- Closes the gap at each end of a steel ring that carries an overhead patient track. Fitted on site to the first ring half; the second half then slides up to it.
- Datum: the middle of the gap, at the ring's mid-height.
- The ring halves are 80 x 50 x 3 mm tube, 80 upright, and end 352 mm either side.
- A bar 12 mm thick and 50 high reaches from each half into the gap, against the inside of the ring's inner wall, up to 290 mm from the datum. Its M10 threads are at 312 mm, 12.5 above and below mid-height.
- Track hangers: an upright M10 bolt at 295 mm on each side, in a loose sleeve 18 mm across and 77 long. Its hanger is drawn up against the underside with 45 N m.
- Up to 4.25 kN down on one hanger.
- 120 a year.

Using the ring's own 80 x 50 x 3 tube keeps the outside flush and gives the bars the wall they expect. I saw it to 703 mm, which leaves a gap of 0.5 mm at each end.

The hangers are only 17 mm from the splice bolts, so the tube hardly bends: 4.13 kN x 17 mm = 70 N m. Each of the two near bolts carries about 2.1 kN, which is 69 MPa on the 3 mm wall.

Tightening a hanger would crush a hollow tube. The top wall therefore has an 18.5 mm hole that lets the sleeve in, and the bottom wall only 11 mm, so the sleeve stands on it and ends flush with the top. Centred in the tube, the sleeve passes the bar with 1 mm to spare. The splice holes are 11 mm and go through the inner wall only, so the outer face stays plain. S235, drilled and powder coated.

The part in OpenSCAD (millimetres):

```openscad
// Ring end.

$fn = 96;

RING_W = 50;
RING_H = 80;
TUBE_WALL = 3;
TUBE_CORNER = 4.5;
BOLT_Z = 12.5;
BOLT_HOLE = 11;
CRUSH_HOLE = 18.5;
RAIL_X = 990;
RAIL_R = 600;
BEND_TAIL = 95;
BEND_X = RAIL_X - RAIL_R;
JOINT_X = BEND_X - BEND_TAIL;
SPLICE_X = 352;
SPLICE_BOLT_X = 312;
RING_END = 2 * (SPLICE_X - 0.5);
eps = 0.01;

module rounded_rectangle(width, height, corner) {
    offset(r = corner)
        square([width - 2 * corner, height - 2 * corner], center = true);
}

module box_section(width, height, wall = TUBE_WALL, corner = TUBE_CORNER) {
    difference() {
        rounded_rectangle(width, height, corner);
        rounded_rectangle(width - 2 * wall, height - 2 * wall, corner - wall);
    }
}

SPLICE_BOLTS = [for (s = [-1, 1], z = [BOLT_Z, -BOLT_Z]) [s * SPLICE_BOLT_X, z]];
length = RING_END;
width = RING_W;
height = RING_H;
rods = [-JOINT_X, JOINT_X];
screws = SPLICE_BOLTS;

difference() {
    rotate([90, 0, 90])
        linear_extrude(length, center = true)
            box_section(width, height);

    // Rod holes: crush tube through the top wall, bolt through the bottom one
    for (x = rods)
        translate([x, 0, 0]) {
            cylinder(d = BOLT_HOLE, h = height + 2 * eps, center = true);
            translate([0, 0, height / 2 - 2 * TUBE_WALL])
                cylinder(d = CRUSH_HOLE, h = 2 * TUBE_WALL + eps);
        }

    // Splice screws, through the +y wall only
    for (p = screws)
        translate([p[0], width / 2 - 2 * TUBE_WALL, p[1]])
            rotate([-90, 0, 0])
                cylinder(d = BOLT_HOLE, h = 2 * TUBE_WALL + eps);
}
```
